- Two of these pins turn a centrifuge's lift-off rotor. Each also serves as a pawl's pivot and holds down the cap over the pawls.
- Datum: the drive head's floor under the pawls, z = 0. Each pin stands 15 mm from the rotor's axis.
- Head: a reamed 8 mm seat from 0 to -8, then an M6 thread to -19.5.
- Pawl: 6 mm thick on the floor, with an 8.08 mm eye that must turn freely.
- Cap: from 6.1 to 12, with an 8.1 mm hole.
- Rotor: its ceiling is at 16 and has twelve 6.2 mm holes, 8 mm deep, on the same 15 mm radius. Their 90° countersinks are 9 mm across and run into each other.
- The user lowers the rotor at any angle, without looking.
- Torque: 6 N m at most, shared by both pins.
- 5,000 pins a year, in a chamber where bottles may leak.

Each pin takes 6 / (2 x 0.015) = 200 N sideways. It is turned from 303 stainless steel, with a hexagon 10 mm across flats for the spanner.

- **Shank:** 7.97 mm across and 19 mm long. It passes cap and pawl and enters the reamed seat by 7 mm, so the seat takes the side load and not the M6 thread. It stops 1 mm above the seat's floor, which lets the hexagon clamp the cap first.
- **Strength:** the push acts about 19 mm above the seat's mouth. With no help from the cap, bending there is 200 x 19 / 49.7 = 76 MPa, against a yield of roughly 200 MPa.
- **Hexagon:** 3 mm high, which leaves 1 mm under the rotor's ceiling.
- **Dog:** 6 mm across, with a 90° point. The merged countersinks leave no flat land between the holes, so the point slides into one at any angle. About 3 mm of the straight part then bears in the hole.

The part in OpenSCAD (millimetres):

```openscad
// Driving pin. Its shank is let into the head and carries a pawl, its hexagon clamps the cap, and its pointed dog drives the rotor.
// Here z = 0 is the hexagon's underside, 12 mm above the head's floor under the pawls.
// PAWL_Z (that floor) and HEAD_TOP (the cap's top) are heights in the whole machine; only their difference counts here.

$fn = 96;

PAWL_Z = 170;
HEAD_TOP = PAWL_Z + 12;
PIN_D = 8;
PIN_SEAT = 8;
PIN_THREAD = 10;
PIN_HEX = [10, 3];  // across flats, height
DOG_D = 6;
DOG_H = 5.5;

PIN_SHANK = HEAD_TOP - PAWL_Z + PIN_SEAT - 1;

// Profiles as [radius, z], from the bottom up; both end inside the hexagon.
PIN_FOOT = [
    [2.3, -PIN_SHANK - PIN_THREAD],
    [3, 0.7 - PIN_SHANK - PIN_THREAD],
    [3, -PIN_SHANK - 2],
    [2.3, -PIN_SHANK - 2],
    [2.3, -PIN_SHANK],
    [PIN_D / 2 - 0.015, -PIN_SHANK],
    [PIN_D / 2 - 0.015, PIN_HEX[1] / 2]
];
PIN_DOG = [
    [DOG_D / 2, PIN_HEX[1] / 2],
    [DOG_D / 2, PIN_HEX[1] + DOG_H],
    [0.3, PIN_HEX[1] + DOG_H + DOG_D / 2 - 0.3]
];

module hexagon(across, height) {
    cylinder(r = across / sqrt(3), h = height, $fn = 6);
}

module pin() {
    union() {
        rotate_extrude()
            polygon(concat(
                [[0, PIN_FOOT[0][1]]],
                PIN_FOOT,
                PIN_DOG,
                [[0, PIN_DOG[2][1]]]
            ));
        hexagon(PIN_HEX[0], PIN_HEX[1]);
    }
}

pin();
```
